- Sits round the mouth of a 5-litre glass laboratory bottle, so that the stream breaks off cleanly and the last drop runs back in.
- Heights are measured from the bottle's flat rim.
- Glass: a lip bead 38 mm across down to 1.4 mm below the rim, then turning in at 45° to a 36.6 mm groove with 0.8 mm corner radii. A ledge 3.3 mm below the rim runs out to 42 mm. Diameters scatter by 0.3 mm.
- A screw cap passes over it. Its thread crests leave 42 mm, its ceiling stops 3 mm above the rim, and its seat stays within 37 mm.
- Fitted by thumb pressure, without tools; seldom removed.
- Steam at 121 °C, heat up to 140 °C, cold store down to −40 °C, ethanol, dilute bleach.
- 10,000 needed a year.

The ring has to stretch over rigid glass and then hold, so it is moulded in polypropylene, which also bears steam and the cleaning liquids.

Its bore is 37.5 mm, 0.25 mm a side under the bead, which covers the 0.15 mm a side of glass scatter. A 45° catch, 37.2 mm across, snaps into the groove; passing the bead stretches it by 38/37.2, or 2.2%. The foot stands on the ledge and sets the height.

The dish starts level with the rim and rises 0.7 mm to a 0.4 mm land, thin enough to break the stream yet thick enough to fill in the mould. Fitted, the edge is 41.1 mm across, inside the cap's 42 mm.

The section opens both ways from the catch, so the mould needs no slides.

One limit remains: grip is lost about 0.25/(18.75 × 0.00015) = 89 K above room temperature, and returns on cooling.

One test is open: at −40 °C the ring shrinks by 18.75 × 0.00015 × 60 = 0.17 mm a side, so the widest bead stretches it by (0.25 + 0.15 + 0.17)/18.75, or 3.0%, and polypropylene is brittle there. Store rings at −40 °C on bottles with the widest beads; if any cracks, mould it in an impact-modified polypropylene that bears steam.

The part in build123d (millimetres):

```python
"""Pouring ring. Z = 0 is the underside of its foot, on the ledge 3.3 mm below the bottle's rim; +Z is up."""

from math import radians, tan
from build123d import *

LIP_R = 19
LIP_H, LEDGE = 1.4, 3.3  # below the rim: where the bead turns in at 45 degrees, and the ledge for the ring
DRAFT = 1
RING_R, EDGE_R, EDGE_RISE, EDGE_LAND = 19.45, 20.3, 0.7, 0.4
FOOT_W, RING_LEAD, RING_FLARE = 0.5, 1.3, 1.4  # width of its foot, and heights of its lead-in and its flare
STRETCH, CATCH = 0.25, 0.4  # a side: how much it is stretched on the lip bead, and how far it hooks under it
RING_H = LEDGE + EDGE_RISE
LEAN = tan(radians(DRAFT))


def profile(points):
    """Draws a polygon through (r, z) or (r, z, corner radius) in the open sketch."""
    Polygon(*[p[:2] for p in points], align=None)
    for r, z, radius in (p for p in points if len(p) == 3):
        fillet(vertices().sort_by_distance((r, z))[0], radius)


catch_z, bore_r, foot_r = LEDGE - LIP_H, LIP_R - STRETCH, RING_R - LEAN * RING_H
with BuildPart() as ring:
    with BuildSketch(Plane.XZ):
        profile([(foot_r - FOOT_W, 0), (foot_r, 0), (RING_R, RING_H - RING_FLARE, 1.5),  # foot and band
                 (EDGE_R, RING_H - EDGE_LAND), (EDGE_R, RING_H), (EDGE_R - EDGE_LAND, RING_H),  # pouring edge
                 (bore_r + LEAN * LIP_H, LEDGE), (bore_r, catch_z),  # dish, which starts level with the rim, and bore
                 (LIP_R - CATCH, catch_z - CATCH + STRETCH), (LIP_R - CATCH, RING_LEAD)])  # 45 degree catch: it holds the foot down
    revolve(axis=Axis.Z)

result = ring.part
```
